The back of a load port's door carries two groups of latch parts, which need covers to keep their particles from the wafers. One design must serve both sides, 800 a year, and come off for service. Sizes count from the middle of a group, on the door's flat back.

- The parts fill ±45.5 mm across and from −91 to +97 mm in height. They stand 25 mm off the back, with wires up to 28 mm.
- Two posts, tapped M3, stand at ±100 mm in height and end 33.5 mm off the back.
- Neighbouring parts leave 49 mm toward the door's middle, 57 mm the other way, and from −112 to +123 mm in height. The tool allows 51 mm of depth.
- At the left group only, a 5.4 mm cable leaves at the lower edge, 15 mm toward the door's middle and about 6 mm off the back.

The cover carries no load but its own weight and wiping with diluted isopropanol. It travels with the door.

With no load to carry, a shallow sheet box is enough, and laser cutting and bending need no special tool at 800 a year. I use 1.5 mm 5052 aluminium, which bends without cracking at a 2.5 mm inside radius and adds little to the moving door. It stays bare, as diluted isopropanol does not harm it.

The box is 96 × 216 × 35 mm. Inside, 93 × 213 mm clears the latch parts and posts, and the neighbour on the tight side keeps 1 mm of air. The 35 mm depth puts the inner face on the posts just as the rim meets the door, so two M3 screws close it.

Four flanges meet at closed corners, with small reliefs only where the bends run together. The screw holes are drilled after bending: their edges lie 2.3 mm from a bend, which would pull them out of round.

A notch 9 mm wide and 13.5 mm high, open at the rim, lets the box drop over the cable with its plug still in place.

The part in CadQuery (millimetres):

```python
"""Door box. Its rim lies on z = 0, the door's back; y is the height, and at the left group -x points to the door's middle."""

import cadquery as cq

FACE_X = -3
SHEET_T = 1.5
DOOR_T = 12
DOOR_BACK = FACE_X + DOOR_T
BOX_AT, BOX, BOX_PITCH = (DOOR_BACK, 130, 1043), (96, 216, 35), 200
DOOR_CABLE_Y = 115


CLEAR = {2.5: 2.9, 3: 3.4, 4: 4.5, 5: 5.5, 6: 6.6}


def arch(plane, wide, high, long, r):
    """A block standing on z = 0, its two upper corners rounded."""
    return (
        cq.Workplane(plane)
        .moveTo(-wide / 2, 0)
        .vLineTo(high - r)
        .tangentArcPoint((r, r))
        .hLineTo(wide / 2 - r)
        .tangentArcPoint((r, -r))
        .vLineTo(0)
        .close()
        .extrude(long / 2, both=True)
    )


def folded(plane, wide, high, long, t, r):
    """Sheet bent into a channel, open at z = 0; the inside radius is r."""
    return arch(plane, wide, high, long, r + t).cut(arch(plane, wide - 2 * t, high - t, long, r))


def folded_box(size, r):
    """A sheet box, open at z = 0, with four flanges, closed corners and a relief where the bends meet."""
    (length, width, high), t = size, SHEET_T
    relief = 2 * (r + t) + 1
    flange = high - r - t - 1
    sides = cq.Workplane("XY").rarray(length - t, 1, 2, 1).rect(t, width).extrude(flange)
    ends = cq.Workplane("XY").rarray(1, width - t, 1, 2).rect(length - 2 * t - 1, t).extrude(flange)
    return (
        folded("XZ", length, high, width - relief, t, r)
        .union(folded("YZ", width, high, length - relief, t, r))
        .union(sides)
        .union(ends)
    )


box = (
    folded_box(BOX, 2.5)
    .faces(">Z")
    .workplane(origin=(0, 0, BOX[2]))
    .rarray(1, BOX_PITCH, 1, 2)
    .hole(CLEAR[3], SHEET_T)
)
cable_slot = (
    cq.Workplane("XZ", origin=(DOOR_CABLE_Y - BOX_AT[1], -BOX[1] / 2 + 2, 4.5))
    .slot2D(18, 9, 90)
    .extrude(4)
)

result = box.cut(cable_slot)
```
